Design the folding body of a small vacuum cup, 5,000 a year. Heights are from the free lip's face, z = 0.

- Above: a metal seat at z = 15.2 with a hollow spigot. Stem 5.8 mm; barbs of 6.4 mm at z = 14.3 and 12.8; flange 6.5 mm with its upper face at z = 10.6; tip at z = 9.5. The body must seal here, stay on at 11 N and come off by hand.
- Below: a soft polyurethane-based lip, 1.0 mm thick with 0.4 mm bumps, joined for good. Its bore is 13.5 mm from z = 1.56 to 2.5, and its top ring reaches 14.9 mm diameter.
- Hold 6.9 N at -60 kPa; see -90 kPa.
- Close by at least 6 mm, lean by 10° and spring back.
- Goods must never touch the spigot, and air must still pass when the cup is closed.
- Stay within 24 mm diameter. 10 to 40 °C.

TPU of 60 Shore A is firm enough to steady the load and bonds in the melt to a polyurethane-based lip. It is injection moulded on a loose core between two side jaws, then stretched off.

Force sets the waist: 12.15 mm inside gives 116 mm² x 0.06 = 7.0 N. Two beaded crests of 19.8 mm, 4.8 mm apart with 0.7 mm walls, close by 10.7 - (1.4 + 2 x 1.2) = 6.9 mm before the rubber is squeezed.

The neck is a thick collar with a 5 mm hole. Near the top, where its wall is 2.85 mm, the stem squeezes it by 14%, which makes the seal. At 4.5 mm long it is 0.1 mm shorter than the spigot's grip, so its shoulder snaps in behind the flange.

A ring of lugs hangs to z = 8, so goods meet rubber 1.5 mm before the spigot's tip. Four notches, 2 mm wide and 1.1 mm deep, let air through. At the bottom a tongue reaches 0.94 mm into the lip and loads the bond in shear.

The part in CadQuery (millimetres):

```python
"""Bellows. First shot, of the firm grade."""

from math import cos, radians, tan
import cadquery as cq

CUP_HEIGHT = 15.2
LIP_D, LIP_RIM, LIP_ANGLE = 21, 0.9, 25
SEAM_Z = 2.5  # where the soft lip meets the firm bellows
CREST_D, BEAD_R, BEAD_BLEND = 19.8, 0.6, 0.5
LOWER_CREST_Z, FOLD_PITCH = 5.3, 4.8
FLANK_ANGLE, LOWER_WAIST_R, UPPER_WAIST_R = 32, 0.9, 0.7
NECK_D, CONE_ANGLE, NECK_BLEND = 10.7, 39, 1.5
FOLD_WALL, CREST_ROOT_R, WAIST_NOSE_R = 0.7, 0.4, 1.1
MOUTH_D, MOUTH_R, LIP_LAND = 11.5, 0.7, 0.4
TONGUE_D = 13.5  # the bellows laps 1 mm into the lip, so that the bond works in shear
NECK_HOLE, COLLAR_HEIGHT, NECK_LEAD_IN = 5, 4.5, 0.5
ROOF_ANGLE, ROOF_R = 32, 0.5
LUG_D, LUG_BORE, LUG_Z, LUG_DRAFT = 9.4, 7.3, 8, 1  # the lugs keep the work off the spigot
NOTCHES, NOTCH_WIDTH, NOTCH_DEPTH = 4, 2, 1.1  # air passes between the lugs
UPPER_CREST_Z = LOWER_CREST_Z + FOLD_PITCH
SHOULDER_Z = CUP_HEIGHT - COLLAR_HEIGHT
TONGUE_Z = (LIP_D / 2 - LIP_LAND - TONGUE_D / 2) * tan(radians(LIP_ANGLE))


def slope(angle):
    return tan(radians(angle))


def at_radius(point, angle, r):
    """The point at radius r on a slanted line of a section, which runs through point (r, z)."""
    return r, point[1] + (r - point[0]) * slope(angle)


def crossing(a, angle_a, b, angle_b):
    """Where two slanted lines of a section meet."""
    r = (b[1] - a[1] + a[0] * slope(angle_a) - b[0] * slope(angle_b)) / (slope(angle_a) - slope(angle_b))
    return at_radius(a, angle_a, r)


def round_corner(face, point, radius):
    """Round the corner of a section at point (r, z)."""
    target = cq.Vector(point[0], 0, point[1])
    corner = min(face.Vertices(), key=lambda v: (v.Center() - target).Length)
    return face.fillet2D(radius, [corner])


def cup_section():
    """Half section of the whole rubber part, lip and bellows."""
    bead = CREST_D / 2 - BEAD_R
    root = bead - (FOLD_WALL / cos(radians(FLANK_ANGLE)) - BEAD_R) / slope(FLANK_ANGLE)
    lean = (SHOULDER_Z - LUG_Z) * slope(LUG_DRAFT)
    rim, land, tongue = (LIP_D / 2, LIP_RIM), (LIP_D / 2 - LIP_LAND, 0), (TONGUE_D / 2, TONGUE_Z)
    low_under, low_over, low_root = (bead, LOWER_CREST_Z - BEAD_R), (bead, LOWER_CREST_Z + BEAD_R), (root, LOWER_CREST_Z)
    up_under, up_over, up_root = (bead, UPPER_CREST_Z - BEAD_R), (bead, UPPER_CREST_Z + BEAD_R), (root, UPPER_CREST_Z)
    neck, lug = (NECK_D / 2, CUP_HEIGHT), (LUG_D / 2 - lean, LUG_Z)

    low_waist = crossing(rim, -LIP_ANGLE, low_under, FLANK_ANGLE)
    up_waist = crossing(low_over, -FLANK_ANGLE, up_under, FLANK_ANGLE)
    neck_foot = at_radius(up_over, -CONE_ANGLE, NECK_D / 2)
    roof = at_radius(up_root, -ROOF_ANGLE, LUG_D / 2)
    nose = crossing(up_root, FLANK_ANGLE, low_root, -FLANK_ANGLE)
    mouth_top, mouth_foot = at_radius(low_root, FLANK_ANGLE, MOUTH_D / 2), (MOUTH_D / 2, TONGUE_Z)

    outline = (
        cq.Workplane("XZ")
        # lip
        .moveTo(*tongue).lineTo(*land).lineTo(LIP_D / 2, 0).lineTo(*rim)
        # outside: two waists, two beaded crests, cone and neck
        .lineTo(*low_waist).lineTo(*low_under)
        .threePointArc((CREST_D / 2, LOWER_CREST_Z), low_over)
        .lineTo(*up_waist).lineTo(*up_under)
        .threePointArc((CREST_D / 2, UPPER_CREST_Z), up_over)
        .lineTo(*neck_foot).lineTo(*neck)
        # collar, shoulder and lug ring
        .lineTo(NECK_HOLE / 2 + NECK_LEAD_IN, CUP_HEIGHT)
        .lineTo(NECK_HOLE / 2, CUP_HEIGHT - NECK_LEAD_IN)
        .lineTo(NECK_HOLE / 2, SHOULDER_Z)
        .lineTo(LUG_BORE / 2, SHOULDER_Z)
        .lineTo(LUG_BORE / 2 + lean, LUG_Z)
        .lineTo(*lug)
        # inside: roof, folds and mouth
        .lineTo(*roof).lineTo(*up_root).lineTo(*nose).lineTo(*low_root)
        .lineTo(*mouth_top).lineTo(*mouth_foot)
        .close()
    )
    face = cq.Face.makeFromWires(outline.val())
    for point, radius in [
        (low_waist, LOWER_WAIST_R), (up_waist, UPPER_WAIST_R), (neck_foot, NECK_BLEND),
        (roof, ROOF_R), (up_root, CREST_ROOT_R), (nose, WAIST_NOSE_R), (low_root, CREST_ROOT_R),
        (mouth_top, MOUTH_R), (mouth_foot, MOUTH_R),
    ]:
        face = round_corner(face, point, radius)
    # blends from the beads into flanks and cone
    for point in (low_under, low_over, up_under, up_over):
        face = round_corner(face, point, BEAD_BLEND)
    return face.outerWire()


def lip_zone():
    """The ring that the soft second shot fills."""
    return (
        cq.Workplane("XY")
        .circle(TONGUE_D / 2 + LIP_D / 2)
        .circle(TONGUE_D / 2)
        .extrude(SEAM_Z, both=True)
    )


section, zone = cup_section(), lip_zone()
bellows = (
    cq.Workplane("XZ")
    .add(section)
    .toPending()
    .revolve(360, (0, 0), (0, 1))
    .cut(zone)
)

# notches between the lugs
notches = (
    cq.Workplane("XY")
    .workplane(offset=LUG_Z)
    .polarArray((LUG_D + LUG_BORE) / 4, 0, 360, NOTCHES)
    .rect(LUG_D - LUG_BORE, NOTCH_WIDTH)
    .extrude(NOTCH_DEPTH, taper=LUG_DRAFT)
)

result = bellows.cut(notches)
```
